- Job: the fixed rear end of a pipeline plug. It pushes eight grips forward while a piston rod pulls it with 528 kN.
- Datum: front face and axis.
- Rod: 66 mm shank, 8 mm key at 0 degrees; its 104 mm nut bears 28 mm behind the datum, and a 124 mm coupling follows it.
- Grips: one every 45 degrees from 0; rear faces bear from 125 mm radius outward. Each is tied by a 20 mm shoulder screw at 158 mm radius that moves 18 mm in and out.
- Behind the rim: a disc pack 105 mm thick, bore 230.5, then a 10 mm ring, bore 224; sixteen M12 bolts at 135 mm radius, the first at 11.25 degrees.
- Four 10 mm tubes ahead and four M10 x 1 hoses behind, at 95 mm radius, 22.5, 112.5, 202.5 and 292.5 degrees.
- An M16 x 1.5 three-port cartridge must trap the set oil (202.5 degrees), piloted from the unset line (292.5).
- A stroke sensor, M18 x 1.5, at 142.5 degrees, same radius.
- Pipe bore 387 mm; pipeline fluid; 350 bar oil. Six a year.

The flange is a structural plate and a valve block at once, so I mill it from a round of 42CrMo4. Six a year would not pay for a forging.

- **Web:** 28 mm thick. Shear round the nut is 528,000 / (π × 104 × 28) = 58 MPa.
- **Rim:** 356 mm across and 22 mm thick. With the grips' load at about 151 mm radius, bending at the 115 mm hub is near 330 MPa, which calls for this steel quenched and tempered.
- **Grip slots:** eight, 20.4 mm wide and open at the rim, so the screws can follow the grips.
- **Hub:** 230 mm, stepping to 223.5, so the clamp ring stops on the step and the pack is pinched by 1.5 mm.
- **Lock valve:** its cavity sits midway between the set and unset ways. Three 7 mm galleries reach it from milled notches, whose floors give the drill a square start.
- **Tubes:** each has a 10 mm long pilot above its thread, which squares it.
- **Water:** four 16 mm holes let it out from under the grips.

The part in CadQuery (millimetres):

```python
"""Actuator flange."""

from math import cos, radians, sin, tan
import cadquery as cq

UP, DOWN = 1, -1


def polar(r, angle):
    return r * cos(radians(angle)), r * sin(radians(angle))


def drilled(points, z, way, d, depth):
    """Holes that enter at points, at height z."""
    return cq.Workplane("XY", origin=(0, 0, z)).pushPoints(points).circle(d / 2).extrude(way * depth)


def tapped(points, z, way, m, depth, pitch):
    return drilled(points, z, way, m, depth).union(drilled(points, z, way, m - pitch, depth + 3 * pitch))


HARD_D = 356
UNSET = 50
PLAY = 0.05
GUIDE_T = 25
THIN_T = 10
THICK_T = 30
BOLT_HUB, BOLT_COUNT, BOLT_R, BOLT_FIRST = 230, 16, 135, 11.25
RING_T = 10
HUB_STEP, PINCH = 6.5, 1.5  # the hub's step, on the diameter, and how far the clamp ring squeezes the disc pack
PLUG_PACK = GUIDE_T + 2 * THIN_T + 2 * THICK_T

FLANGE_T = 22
WAY_R = 95
SET_WAY, UNSET_WAY, ANNULUS_WAY, LINE_WAY = WAYS = [202.5, 292.5, 22.5, 112.5]
TUBE_D = 10
PORT_M, PORT_PITCH, PORT_DEPTH, PORT_BORE = 10, 1, 12, 6  # M10 x 1 ports to ISO 9974
SENSOR_ANGLE = 142.5
WAY_SPOTS = [polar(WAY_R, a) for a in WAYS]

UPPER, MIDDLE, LOWER, GALLERY_D = 17, 31, 45, 7
MOUTH_BORE = 14.5
LAND_BORES = (13, 11.5)
LEAD_IN_ANGLE = 30
CAVITY_STEPS = [z + GALLERY_D / 2 + 1 for z in (UPPER, MIDDLE, LOWER)]

FLANGE_WEB, FLANGE_RECESS_D = 28, 128
ROD_SHANK_D = 66
ROD_KEY_W = 8
ROD_KEY_H = 7
ROD_KEY_SEAT = 4
TUBE_FLOOR = 25
TUBE_PILOT_L = 10
GRIPS = 8
TAPER = 20
SLOPE = tan(radians(TAPER))
LINK_R = 158
LINK_D = 20
LINK_SLOT_R, LINK_SLOT_W = LINK_R - UNSET * SLOPE - 0.5, LINK_D + 0.4  # a slot that runs in from the flange's rim
FLANGE_REAR, FLANGE_STOP, FLANGE_PILOT_D = -(FLANGE_T + PLUG_PACK + RING_T), PINCH - FLANGE_T - PLUG_PACK, BOLT_HUB - HUB_STEP
FLANGE_OUT = [
    (FLANGE_PILOT_D / 2 - 1, FLANGE_REAR),
    (FLANGE_PILOT_D / 2, FLANGE_REAR + 1),
    (FLANGE_PILOT_D / 2, FLANGE_STOP),
    (BOLT_HUB / 2, FLANGE_STOP),
    (BOLT_HUB / 2, -FLANGE_T),
    (HARD_D / 2 - 1, -FLANGE_T),
    (HARD_D / 2, -FLANGE_T + 1),
    (HARD_D / 2, -1),
    (HARD_D / 2 - 1, 0),
]
FLANGE_IN = [
    (FLANGE_RECESS_D / 2 + 1, FLANGE_REAR),
    (FLANGE_RECESS_D / 2, FLANGE_REAR + 1),
    (FLANGE_RECESS_D / 2, -FLANGE_WEB),
    (ROD_SHANK_D / 2, -FLANGE_WEB),
    (ROD_SHANK_D / 2, -0.5),
    (ROD_SHANK_D / 2 + 0.5, 0),
]
FLANGE_KEYWAY, FLANGE_KEYWAY_W = ROD_SHANK_D / 2 - ROD_KEY_SEAT + ROD_KEY_H + 0.3, ROD_KEY_W + PLAY
LOCK_ANGLE, LOCK_DEPTH, CHORD_START, LOCK_NOTCH_W, LOCK_NOTCH_H = (SET_WAY + UNSET_WAY) / 2, 82, 60, 12, 22
SENSOR_SPOT = [polar(WAY_R, SENSOR_ANGLE)]
FLOW_SPOTS = [polar(WAY_R, a) for a in (45, 90, 180, 315)]


def lock_cavity():
    """The lock valve's cavity, from its M16 x 1.5 thread to its nose."""
    mouth, first, second = MOUTH_BORE / 2, LAND_BORES[0] / 2, LAND_BORES[1] / 2
    nose, floor = PORT_BORE / 2 + 1, LOCK_DEPTH + GALLERY_D / 2
    slope = tan(radians(LEAD_IN_ANGLE))
    return (
        cq.Workplane("XZ", origin=(*polar(WAY_R, LOCK_ANGLE), FLANGE_REAR))
        .polyline([
            (0, 0),
            (8, 0),
            (8, 12),
            (mouth, 12),
            (mouth, CAVITY_STEPS[0]),
            (first, CAVITY_STEPS[0] + (mouth - first) / slope),
            (first, CAVITY_STEPS[1]),
            (second, CAVITY_STEPS[1] + (first - second) / slope),
            (second, CAVITY_STEPS[2]),
            (nose, CAVITY_STEPS[2]),
            (nose, floor),
            (0, floor),
        ])
        .close()
        .revolve(360, (0, 0, 0), (0, 1, 0))
    )


def cut_chord(body, angle, depth):
    """A gallery from the side of the hub, through the way at this angle, to the lock valve."""
    way, valve = [cq.Vector(*polar(WAY_R, a), FLANGE_REAR + depth) for a in (angle, LOCK_ANGLE)]
    along = (valve - way).normalized()
    middle = (way + valve) * 0.5
    mouth = cq.Plane(
        origin=(middle - along * CHORD_START).toTuple(),
        xDir=(middle.x, middle.y, 0),
        normal=(along * -1).toTuple(),
    )
    notch = cq.Workplane(mouth).center(LOCK_NOTCH_W, 0).slot2D(3 * LOCK_NOTCH_W, LOCK_NOTCH_W).extrude(LOCK_NOTCH_H)
    gallery = cq.Workplane(mouth).circle(GALLERY_D / 2).extrude(-(CHORD_START + (valve - way).Length / 2))
    plug = cq.Workplane(mouth).circle(8 / 2).extrude(-10)
    return body.cut(notch).cut(gallery).cut(plug)


flange = (
    cq.Workplane("XZ")
    .polyline(FLANGE_OUT + FLANGE_IN[::-1])
    .close()
    .revolve(360, (0, 0, 0), (0, 1, 0))
)

keyway = (
    cq.Workplane("XY", origin=(0, 0, -FLANGE_WEB))
    .box(FLANGE_KEYWAY, FLANGE_KEYWAY_W, FLANGE_WEB, centered=(False, True, False))
)
link_slots = (
    cq.Workplane("XY")
    .polarArray(HARD_D / 2, 0, 360, GRIPS)
    .slot2D(HARD_D - 2 * LINK_SLOT_R + LINK_SLOT_W, LINK_SLOT_W)
    .extrude(-FLANGE_T)
)
pack_taps = (
    cq.Workplane("XY")
    .polarArray(BOLT_R, BOLT_FIRST, 360, BOLT_COUNT)
    .circle(12 / 2)
    .extrude(-FLANGE_T)
)
flange = flange.cut(keyway).cut(link_slots).cut(pack_taps)

# tube ports, tube pilots, hose ports and passages
flange = (
    flange
    .cut(tapped(WAY_SPOTS, 0, DOWN, PORT_M, TUBE_FLOOR - 3 * PORT_PITCH, PORT_PITCH))
    .cut(drilled(WAY_SPOTS, 0, DOWN, TUBE_D + PLAY, TUBE_PILOT_L))
    .cut(tapped(WAY_SPOTS, FLANGE_REAR, UP, PORT_M, PORT_DEPTH, PORT_PITCH))
    .cut(drilled(WAY_SPOTS, 0, DOWN, 5, 56))
    .cut(drilled(WAY_SPOTS[1:], FLANGE_REAR, UP, PORT_BORE + 2, 84))
)

# stroke sensor
flange = (
    flange
    .cut(drilled(SENSOR_SPOT, FLANGE_REAR, UP, 18, 14))
    .cut(drilled(SENSOR_SPOT, FLANGE_REAR, UP, 16.5, -FLANGE_REAR))
)

flange = flange.cut(drilled(FLOW_SPOTS, 0, DOWN, 16, -FLANGE_REAR))  # let water out from under the grips

# lock valve
flange = flange.cut(lock_cavity())
flange = flange.cut(drilled(WAY_SPOTS[:1], FLANGE_REAR, UP, PORT_BORE + 2, MIDDLE + GALLERY_D / 2))  # set hose to the lock valve
flange = cut_chord(flange, UNSET_WAY, UPPER)  # unset line pilots the lock valve
flange = cut_chord(flange, SET_WAY, MIDDLE)  # set hose to the lock valve
flange = cut_chord(flange, SET_WAY, LOCK_DEPTH)  # lock valve to the set tube

result = flange
```
